Operators lift this cover every day to change the battery of a solar panel washing robot, and it also carries the water swivel; 300 are needed a year. From the hinge pins, 4.5 mm above the deck, and the middle line, it covers an opening from 20.5 to 420.5 rearward and 192 wide with a 9 mm seal round it, and its top sheet's underside stands 10.1 above the deck on two 8.8 mm bush spigots at (±64, 437.5). Two hinge leaves at x ±52 are welded to its front skirt, whose outer face stands 4.5 behind the pins. The swivel's foot has M4 screws at x ±26, 140.5 and 172.5 behind the pins, over a welded channel that takes its 30 N m; an M6 lifting knob sits at 413.5; handle feet limit the half-width to 113, the edges must be safe to hold, and the shop's tumbler takes only 300 mm.

The channel takes the swivel's moment, so the cover itself only has to press evenly on the seal and shed water. A shallow pan of 1.9 mm 5052 does that: 220 × 444 mm, with four skirts that make it 10 mm high in all. They end 2 mm above the deck and hide the seal from the hose.

It is laser-cut and folded, long skirts first. The skirts run on at the ends, so over their lower 5 mm the corners close to about 0.3 mm without a separate piece. Above that, a bend relief about 5 mm square stays open at each corner; it lies outside the seal, and water that enters there runs out under the skirts. The 9 mm holes for the bushes begin only 2.6 mm from the rear bend and would be pulled oval by it, so they are drilled after folding. The lifting knob gets an 8.7 mm hole for a closed-end clinch nut.

The pan is too long for the tumbler. Its cut edges are brushed to 0.3 mm by hand, before welding and powder coating.

The model, in CadQuery:

```python
"""Hatch. A shallow pan; z = 0 is its upper face, 12 above the deck, and x = y = 0 its middle, 226.5 behind the hinge pins, with +y rearward.

HATCH_Y, LATCH_Y, LIFT_KNOB_Y and SWIVEL_Y count from the robot's middle, 200.5 behind the pins.
"""

import cadquery as cq

SKIN = 1.9
SKIN_R = 2
SHEET_EDGE = 0.3
CLEAR = {3: 3.4, 4: 4.5, 5: 5.5, 6: 6.6, 8: 9}
CLINCH = {4: (5.4, 7.9), 6: (8.7, 11)}
SIDES = (1, -1)  # left, right
HATCH_W = 220
HATCH_L = 444
HATCH_Y = 26
SKIRT_H = 10
LATCH_X = 64
LATCH_Y = 237
LIFT_KNOB_Y = 213
HEEL_SPIGOT = 9
SWIVEL_Y = -44
FOOT_SCREWS = [(x, y) for x in (-26, 26) for y in (-16, 16)]

bend, w, l = SKIN + SKIN_R, HATCH_W / 2, HATCH_L / 2


def folded(plane, half, along):
    """A sheet folded down at both sides, reaching along to either side of the plane."""
    return (
        cq.Workplane(plane)
        .moveTo(half, -SKIRT_H)
        .lineTo(half, -bend)
        .tangentArcPoint((half - bend, 0), relative=False)
        .lineTo(bend - half, 0)
        .tangentArcPoint((-half, -bend), relative=False)
        .lineTo(-half, -SKIRT_H)
        .lineTo(SKIN - half, -SKIRT_H)
        .lineTo(SKIN - half, -bend)
        .tangentArcPoint((bend - half, -SKIN), relative=False)
        .lineTo(half - bend, -SKIN)
        .tangentArcPoint((half - SKIN, -bend), relative=False)
        .lineTo(half - SKIN, -SKIRT_H)
        .close()
        .extrude(along, both=True)
    )


def cut_edges(part, t):
    """The edges round a sheet's outline, on both faces; round holes stay square for their nuts and screws."""
    across = lambda e: e.geomType() == "LINE" and abs(e.Length() - t) < 0.001
    return (
        part.faces("%PLANE")
        .filter(lambda f: any(across(e) for e in f.Edges()))
        .edges()
        .filter(lambda e: not across(e))
    )


def meeting(e):
    """Whether an edge is an upright inner one where two skirts meet."""
    c = e.Center()
    upright = abs(e.Length() - (SKIRT_H - bend - 1)) < 0.001
    return upright and abs(c.x) < w - SKIN / 2 and abs(c.y) < l - SKIN / 2


# the skirts run on to close the corners
skirt_plane = cq.Workplane("XY", origin=(0, 0, -SKIRT_H))
side_skirts = (
    skirt_plane.rarray(HATCH_W - SKIN, 1, 2, 1)
    .rect(SKIN, HATCH_L - 2 * SKIN - 0.4)
    .extrude(SKIRT_H - bend - 1)
)
end_skirts = (
    skirt_plane.rarray(1, HATCH_L - SKIN, 1, 2)
    .rect(HATCH_W - 2 * SKIN - 0.4, SKIN)
    .extrude(SKIRT_H - bend - 1)
)

hatch = (
    folded("XZ", w, l - bend - 1)
    .union(folded("YZ", l, w - bend - 1))
    .union(side_skirts)
    .union(end_skirts)
)

hatch = (
    hatch.copyWorkplane(cq.Workplane("XY"))
    .pushPoints([(x, y + SWIVEL_Y - HATCH_Y) for x, y in FOOT_SCREWS])
    .hole(CLEAR[4], SKIN)
    .copyWorkplane(cq.Workplane("XY"))
    .pushPoints([(0, LIFT_KNOB_Y - HATCH_Y)])
    .hole(CLINCH[6][0], SKIN)
    .copyWorkplane(cq.Workplane("XY"))
    .pushPoints([(s * LATCH_X, LATCH_Y - HATCH_Y) for s in SIDES])
    .hole(HEEL_SPIGOT, SKIN)
)

# but for the inner edges where two skirts meet, which keep the corners shut
result = cut_edges(hatch, SKIN).filter(lambda e: not meeting(e)).chamfer(SHEET_EDGE)
```
